Needed: the palm's grip for poultry shears, 200,000 a year. The palm pushes on its outer side with up to 200 N, centred 100 mm from the pivot. Taking the pivot as origin and y toward the tips, it encloses a 3.2 mm steel tang, z = 0 to 3.2, which runs from (20, -31) through (38, -77) to (38, -140) and is 6 to 13 mm wide. Closed, the finger grip opposite reaches x = 9 at y = -47 and x = 16 at y = -92, and the lever swings 1 degree closer still. A thumb latch sweeps 6.8 mm above z = 0, as far down as y = -50. A soft palm surface is moulded on afterwards. Closed, the shears must stay within x = 57. They are washed in a dishwasher.

The tang carries the bending, so the grip only has to spread the palm's force and fill the hand. Polypropylene does that at low weight and stands the dishwasher. It is moulded round the tang, whose notches and curve lock it in place.

The body is a smooth oval bar about 12 mm thick and 16 mm wide along the palm, and reaches x = 48. The mould parts at z = 0, on the tang's face. Its half thickness of about 6 mm passes under the latch.

On the outer side a recess 1.4 mm deep with a stepped edge takes the soft surface. Two 2.2 mm holes in each face are left by mould pins that steady the tang, and the soft shot fills them. A 6 mm thick lug points at the finger grip. It stays clear in normal closing and is only a back-up stop; its sides have 3 degrees of draft.

CAD program (build123d, mm):

```python
"""Lever handle."""

import functools
import math
from build123d import *

BLADE_T = 3.2
BORE = 7  # in the front blade; the rear one is tapped for the screw
EDGE_STOCK = 0.5  # the blanks reach so far past the cutting edges, and the bevels take it off
ROLL_R, ROLL_IN = 2.2, 2  # the front blade's rolled back, heel and shank: radius, and its centre's depth under both faces
FRONT_BEVEL, NOTCH_BEVEL = 30, 60  # degrees from the inner face
NOTCH = [(4.9, 15.2, 1.6), (-4.2, 16.5, 8.5), (-4.6, 31, 30), (0.6, 43.8, 1.6)]
FRONT_EDGE = [NOTCH[-1], (-2, 67, 190), (0.7, 92, 0.8)]
FRONT_BACK = [(-1.7, 92, 1.6), (-6.6, 79, 120), (-13.3, 42, 300), (-13.9, -6.8, 3)]
HEEL = [(-10.6, -11.95, 0.6), (-8.25, -9.5, 1.6), (-3, -11.5, 10), (3.2, -11.8, 4), (10.6, -22.5, 50)]
FRONT_TANG = [(14.8, -34.5, 10), (34, -77, 120), (36.4, -115, 60), (34.8, -140, 2), (40.6, -140, 2), (44.6, -98, 200), (37.6, -52, 20)]
FRONT_SHANK = [(25.6, -28, 20), (20.2, -8.7, 100)]
FRONT_OUTLINE = NOTCH + FRONT_EDGE[1:] + FRONT_BACK + HEEL + FRONT_TANG + FRONT_SHANK
KEY_D = 4.2
FRONT_KEYS = [(34.6, -94), (43.6, -101), (35.2, -124)]
WIRE = 1.5
LEG = 9
LEGS_AT = 168  # where both legs leave the coil, in degrees round the pivot
HUB_R, GROOVE_W, GROOVE_DEPTH, GROOVE_FILLET = 7.1, 3.2, 2.35, 0.25
SLOT_R = HUB_R + WIRE - GROOVE_W / 2  # the leg bears on the slot's outer wall
SLOT_FROM, SLOT_TO = 5.3, LEG + 0.3
SQUEEZED, OPEN = -1, 28  # travel, in degrees from the latched pose; both edges stay covered when squeezed
PIN_D = 4
PIN_R, PIN_ANGLE, ARC_W = 14.5, -27, 4.2
ARC_PLAY = math.degrees((ARC_W - PIN_D) / 2 / PIN_R)
ARC_FROM, ARC_TO = PIN_ANGLE - OPEN + ARC_PLAY, PIN_ANGLE - SQUEEZED - ARC_PLAY
LEVER_ROWS = [(9.5, -31.5, 28, -20, 6.1), (12, -35.5, 29.5, -25.5, 6.1), (14, -39.5, 30.5, -31, 6), (16, -44, 33, -37, 5.9),
              (17.5, -48, 37.5, -42, 5.9), (19, -51.5, 43, -45.5, 5.9), (20.5, -55, 44.3, -50.5, 6), (22.5, -60, 43.5, -57, 6.1),
              (25, -67, 44, -65, 6.1), (28, -77.5, 46, -76, 6.1), (31, -93, 48, -92, 6.1), (32.5, -108, 47.8, -108, 6),
              (32.8, -120, 46.8, -120, 5.9), (32.6, -127, 46.3, -127.5, 5.8), (32.4, -131.5, 47.5, -133, 5.7),
              (32.2, -136, 45.3, -138, 5.6), (31.8, -141, 42, -143.5, 5.4), (31.5, -144.5, 39.5, -147.5, 5.2)]
LOOP_ROWS = [(-4, -20, -6, -51.5, 6, 1.6), (-16.5, -21, -7.8, -51.9, 6, 1.6), (-18.8, -31, -9.6, -52.9, 6, 1.6), (-19, -42, -11.7, -54.8, 5.8, 1.8),
             (-22, -52, -14.5, -59, 5.5, 3), (-27, -63.5, -18.5, -67.5, 5.2, 3.3), (-33, -78, -24, -81, 5, 3.3), (-37, -93.5, -27.2, -95, 5, 3.7),
             (-37.6, -110, -28, -109.5, 5, 3.4), (-35.5, -124, -26, -122, 5, 3.5), (-31, -136, -22.5, -131.3, 5, 3.3), (-23.5, -143.8, -18.3, -136, 5, 1.8),
             (-13, -147, -13.5, -137.9, 5, 1.6), (-2.5, -144.3, -9, -135.8, 5.2, 1.6), (5.5, -134, -6, -130.5, 5.7, 1.6), (10.5, -121, -5, -120, 6.4, 1.6),
             (14, -106.5, -6, -106, 7, 1.6), (15.8, -92, -5, -92, 7, 1.6), (15.5, -77, -2.2, -77, 7, 1.6), (13.6, -61.5, 0, -64, 6.7, 1.3),
             (10.7, -50, -0.5, -56.5, 6.5, 1), (7.4, -44, -1.9, -53.5, 6.3, 1), (7.6, -37, -3.2, -52.3, 6.1, 1.3), (6.5, -26, -4.5, -51.7, 6, 1.6)]
FULLNESS, SECTION_STEPS = 2.6, 14  # a fullness of 2 would be an ellipse
LEVER_COLLAR = (19.5, -29.1, 34)
LEVER_BUTT = (36.5, -143.1, 164)
END_CROWN, END_ROUND = 60, 1.5
LUG = [(16.6, -42.8, 0.5), (14.4, -47, 1.5), (17.8, -56.5, 2), (24.5, -58, 0.5), (19.5, -43, 0.5)]
LUG_T, DRAFT = 6, 3
SOFT_SKIN, SEAM_INSET, RECESS_FILLET = 1.4, 0.3, 0.4  # the lining thins a little toward its seam
PAD_SEAM = [(41, -39.5), (34.5, -45.5), (32.4, -51), (33.6, -58.5), (37.5, -73.5), (40.5, -95), (41.3, -112), (41.3, -123), (42.4, -130), (45, -133.2), (51, -133.5)]
LINING_SEAM = [(-33, -110.5, 70), (-28.5, -129.8, 22), (-20.6, -141.5, 13), (-4.1, -140.1, 15), (6.9, -124.5, 35), (13, -93.6, 100),
               (11.5, -59.9, 25), (6.1, -50.8, 12), (-0.6, -47, 12), (-8.8, -47.6, 11), (-15.5, -52.4, 17), (-30.5, -84, 55)]
PEG_D, LEVER_PEGS, LOOP_PEGS = 2.2, [(36.5, -59), (42.9, -111)], [(7.5, -72), (5, -99), (1, -126)]  # mould pins steady the steel here; the soft shot fills their holes
LEVER_BAND = [(11, -42), (14.5, -39), (17.5, -36.5), (22, -36.5), (24.5, -33.7), (28, -32.8), (32, -29.5)]
BAND_W, BAND_DEPTH = 2.6, 0.3


def rounded(corners, close=True):
    """The line through corners (x, y, radius)."""
    with BuildLine() as line:
        FilletPolyline([c[:2] for c in corners], radius=[c[2] for c in (corners if close else corners[1:-1])], close=close)
    return line.wire()


def drawn_on(edge, before, after):
    """An edge carried straight on past its ends, where its bevel runs out."""
    def past(end, inner, by):
        p = Vector(end[:2]) + (Vector(end[:2]) - Vector(inner[:2])).normalized() * by
        return p.X, p.Y, 0
    return [past(edge[0], edge[1], before), *edge[1:-1], past(edge[-1], edge[-2], after)]


def with_stock(outline, edge):
    """A blank's outline: the sides along the cutting edge lie further out."""
    blank = []
    for before, corner, after in zip(outline[-1:] + outline, outline, outline[1:] + outline):
        come, go = ((Vector(b[:2]) - Vector(a[:2])).normalized() for a, b in ((before, corner), (corner, after)))
        place = Vector(corner[:2])
        if corner in edge:
            place += (come * (after in edge) - go * (before in edge)) * EDGE_STOCK / come.cross(go).Z
        blank.append((place.X, place.Y, corner[2]))
    return blank


FRONT_BEVELS = [(drawn_on(FRONT_EDGE, 18, 4), FRONT_BEVEL), (drawn_on(NOTCH, 3, 3), NOTCH_BEVEL)]
FRONT_ROLLS = [drawn_on(FRONT_BACK + HEEL[:1], 0, 2), drawn_on(HEEL + FRONT_TANG[:1], 2, 14)]
FRONT_BLANK = with_stock(FRONT_OUTLINE, NOTCH + FRONT_EDGE)


def across(edge):
    """The plane square to the start of an edge: x into the metal, y up."""
    way = Vector(edge[1][:2]) - Vector(edge[0][:2])
    return Plane(edge[0][:2], Vector(0, 0, 1).cross(way), way)


def spring_seat(side):
    """A cutter for the ring groove and for the slot that leaves it on a tangent."""
    with BuildPart() as seat:
        with BuildSketch():
            Circle(HUB_R + GROOVE_W)
            Circle(HUB_R, mode=Mode.SUBTRACT)
            with Locations((SLOT_R, -side * (SLOT_FROM + SLOT_TO) / 2)):
                SlotCenterToCenter(SLOT_TO - SLOT_FROM, GROOVE_W, rotation=90)
        extrude(amount=GROOVE_DEPTH, both=True)
        fillet(seat.faces().filter_by(Axis.Z).edges(), GROOVE_FILLET)
    return Rot(Z=LEGS_AT) * seat.part


def blade(blank, bore, keys, bevels, side):
    """A blade with its inner face on z = 0. side: 1 if it lies above that, -1 if below."""
    with BuildPart() as part:
        with BuildSketch():
            make_face(rounded(blank).edges())
            Circle(bore / 2, mode=Mode.SUBTRACT)
            with Locations(keys):
                Circle(KEY_D / 2, mode=Mode.SUBTRACT)
        extrude(amount=side * BLADE_T, dir=(0, 0, 1))
        add(spring_seat(side), mode=Mode.SUBTRACT)
        for edge, angle in bevels:
            slope, high = side * math.tan(math.radians(angle)), side * (BLADE_T + 0.1)
            with BuildSketch(across(edge)):
                Polygon((-1, -slope), (high / slope, high), (-1, high), align=None)
            sweep(path=rounded(edge, close=False), mode=Mode.SUBTRACT)
    return part.part


@functools.cache
def make_front_blade():
    with BuildPart() as part:
        add(blade(FRONT_BLANK, BORE, FRONT_KEYS, FRONT_BEVELS, 1))
        for edge in FRONT_ROLLS:
            with BuildSketch(across(edge)):
                with Locations((ROLL_IN, BLADE_T - ROLL_IN)):
                    Rectangle(ROLL_R + 0.2, ROLL_R + 0.2, align=(Align.MAX, Align.MIN))
                    Circle(ROLL_R, mode=Mode.SUBTRACT)
            sweep(path=rounded(edge, close=False), mode=Mode.SUBTRACT)
        with BuildSketch():
            with BuildLine(mode=Mode.PRIVATE):
                arc = CenterArc((0, 0), PIN_R, ARC_FROM, ARC_TO - ARC_FROM)
            SlotArc(arc, ARC_W)
        extrude(amount=GROOVE_DEPTH, dir=(0, 0, 1), mode=Mode.SUBTRACT)
    return part.part


def even(rows, count=33):
    """Rows at even steps: a loft through uneven sections bulges."""
    left, right = (Edge.make_spline([(*row[i:i + 2], row[4]) for row in rows]) for i in (0, 2))
    return [(a.X, a.Y, b.X, b.Y, a.Z) for a, b in ((left @ (k / (count - 1)), right @ (k / (count - 1))) for k in range(count))]


@functools.cache
def flowing(ring, inset=0, lined=False):
    """The front half of the loop's (ring) or the lever's smooth body, or what lies inset under its skin; lined: and behind the loop's lining."""
    rows = LOOP_ROWS if ring else even(LEVER_ROWS)
    padded = [rows[-1], *rows, rows[0]] if ring else [rows[0], *rows, rows[-1]]
    turns = [math.pi * k / SECTION_STEPS for k in range(SECTION_STEPS + 1)]
    oval = [Vector(math.cos(t), math.sin(t)) / (abs(math.cos(t)) ** FULLNESS + abs(math.sin(t)) ** FULLNESS) ** (1 / FULLNESS) for t in turns]
    grid = []
    for before, row, after in zip(padded, rows, padded[2:]):
        a, b = (Vector(row[i:i + 2]) + (Vector(after[i:i + 2]) - Vector(before[i:i + 2])).normalized().rotate(Axis.Z, 90) * by
                for i, by in (((0, SEAM_INSET), (2, -row[5])) if lined else ((0, inset), (2, -inset))))
        grid.append([(a + b) / 2 + (b - a) / 2 * p.X + Vector(0, 0, (row[4] - inset) * p.Y) for p in oval])
    if not ring:
        return Solid.make_loft([Wire([Edge.make_spline(line, parameters=list(range(len(line)))), Edge.make_line(line[-1], line[0])]) for line in grid])
    wires = [Wire(Edge.make_spline(list(line), periodic=True, parameters=list(range(len(line) + 1)))) for line in zip(*grid)]
    return Solid(Shell([*Shell.make_loft(wires).faces(), Face(wires[-1], [wires[0]])]))


def skin(ring, plan, depth, lined=False):
    """A cutter for the skin of a handle, depth deep, inside a plan."""
    with BuildPart() as part:
        extrude(plan, amount=10, dir=(0, 0, 1))
        add(flowing(ring, depth, lined), mode=Mode.SUBTRACT)
    return part.part


def off_parting(faces):
    """The edges of these faces that rise from the parting plane."""
    return faces.edges().filter_by(lambda edge: edge.center().Z > 1)


def handle_form(ring, ends, band):
    """The front half of a handle's outside: the smooth body, its crowned ends and the wavy band round its neck."""
    with BuildSketch() as wave:
        with BuildLine():
            upper, lower = (Spline([(x, y + way * BAND_W / 2) for x, y in band]) for way in (1, -1))
            Line(upper @ 0, lower @ 0)
            Line(upper @ 1, lower @ 1)
        make_face()
    with BuildPart() as part:
        add(flowing(ring))
        for x, y, slant in ends:
            with BuildSketch(Pos(x, y) * Rot(Z=slant) * Plane.YZ.location):
                with Locations((8, 0)):
                    Rectangle(20, 20)
                with Locations(Pos(-END_CROWN, 0) * Rot(Z=90)):
                    Circle(END_CROWN, mode=Mode.SUBTRACT)
            extrude(amount=20, both=True, mode=Mode.SUBTRACT)
        fillet(off_parting(part.faces().filter_by(GeomType.CYLINDER)), END_ROUND)
        add(skin(ring, wave.sketch, BAND_DEPTH), mode=Mode.SUBTRACT)
    return part.part


@functools.cache
def lever_form():
    with BuildPart() as part:
        add(handle_form(False, [LEVER_COLLAR, LEVER_BUTT], LEVER_BAND))
        with BuildSketch():
            make_face(rounded(LUG).edges())
        extrude(amount=LUG_T / 2, taper=DRAFT)
    return part.part


@functools.cache
def soft_zone(ring):
    """The room of the lining (ring) or of the palm pad."""
    with BuildSketch() as plan:
        with BuildLine():
            if ring:
                add(rounded(LINING_SEAM))
            else:
                Spline(PAD_SEAM)
                Polyline(PAD_SEAM[-1], (PAD_SEAM[-1][0], PAD_SEAM[0][1]), PAD_SEAM[0])
        make_face()
    with BuildPart() as zone:
        add(skin(ring, plan.sketch, SOFT_SKIN, lined=ring))
        fillet(off_parting(zone.faces().filter_by(GeomType.BSPLINE)), RECESS_FILLET)
        with Locations(LOOP_PEGS if ring else LEVER_PEGS):
            Cone(PEG_D / 2, PEG_D / 2 + 0.25, 8, align=(Align.CENTER, Align.CENTER, Align.MIN))
    return zone.part


@functools.cache
def make_lever_handle():
    with BuildPart() as part:
        add(lever_form())
        add(soft_zone(False), mode=Mode.SUBTRACT)
        mirror(about=Plane.XY)
        add(make_front_blade(), mode=Mode.SUBTRACT)
    return part.part


result = make_lever_handle()
```
